One operator console, one roof, 30 a year. The console is a welded polypropylene box; x runs from its left outer face, y from its front.

- The side walls' inner faces are at x 12 and 838. Each has a groove for the roof, 12.2 wide and 3.2 deep, from y 449 to 726.
- The rear wall ends under the roof, with its outer face at y 750.
- Left and right, curved front panels end at y 425. Beside them two inner walls, at x 168 to 180 and 670 to 682, rise past the roof as far back as y 425, end there with square corners, and run on beneath it. Between these walls, from x 180 to 670, a sloping visor needs the roof's edge at y 403.
- A light tower of 0.6 kg fixes with an M22 stud at x 760, y 446.
- An M20 cable gland goes at x 81, y 690.
- An upright plate with a 1.7 kg dial gauge is welded on top at y 462 to 474, near the left side.

Indoors, wiped with solvent now and then.

The roof is welded to polypropylene walls, so it has to be polypropylene too. I rout it from 12 mm sheet, which fits the 12.2 groove and carries tower and gauge without ribs. One routed outline gives every edge and hole, with no tooling.

The main field is 826 wide and runs from y 425 to 750, over the rear wall. In the middle a nose, 490 wide, reaches forward to y 403 and fills the space between the inner walls up to the visor. The router leaves its radius in the two inner corners beside the nose, so I cut them square with a chisel to take the corners of those walls.

A tongue stands out 3 on each side from y 455 to 720. It drops into the groove with 0.2 to spare and holds the sheet at the right height while it is welded. It is 6 shorter than the groove at each end, so the groove's round ends do not foul its square corners.

Two holes finish it: 22.5 for the tower's stud and 20.5 for the gland.

The model, in OpenSCAD:

```openscad
// Console roof, its underside on z = 0. Here x starts 7 left of the console's left outer face; y runs from its front.

$fn = 96;

MODULE_W = 864;
GLAND_HOLE = 20.5;
BUTTON_HOLE = 22.5;
WALL = 12;
CONSOLE_W = 850;
CONSOLE_D = 750;
COLUMN_W = 180;
CONSOLE_X = MODULE_W / 2;
CONSOLE_LEFT = CONSOLE_X - CONSOLE_W / 2;
CONSOLE_RIGHT = CONSOLE_X + CONSOLE_W / 2;
RIGHT_COLUMN_X = CONSOLE_RIGHT - COLUMN_W / 2;
CONSOLE_INSIDE = CONSOLE_W - 2 * WALL;
RECESS_W = CONSOLE_W - 2 * COLUMN_W;
ROOF_Y = 425;
TONGUE = 3;
ROOF_TONGUE = [455, 720];
GAUGE_X = CONSOLE_LEFT + 81;
BEACON_Y = 446;
ROOF_ENTRY_Y = 690;

module hole(d, at) {
    translate(at) circle(d = d);
}

module pad(w, h, at) {
    translate(at) square([w, h], center = true);
}

module tongues(width, span) {
    pad(width + 2 * TONGUE, span[1] - span[0], [CONSOLE_X, (span[0] + span[1]) / 2]);
}

linear_extrude(height = WALL)
    difference() {
        union() {
            pad(CONSOLE_INSIDE, CONSOLE_D - ROOF_Y, [CONSOLE_X, (CONSOLE_D + ROOF_Y) / 2]);
            pad(RECESS_W, 44, [CONSOLE_X, ROOF_Y]);  // reaches the visor
            tongues(CONSOLE_INSIDE, ROOF_TONGUE);
        }
        hole(BUTTON_HOLE, [RIGHT_COLUMN_X, BEACON_Y]);
        hole(GLAND_HOLE, [GAUGE_X, ROOF_ENTRY_Y]);  // the gauge's cable
    }
```
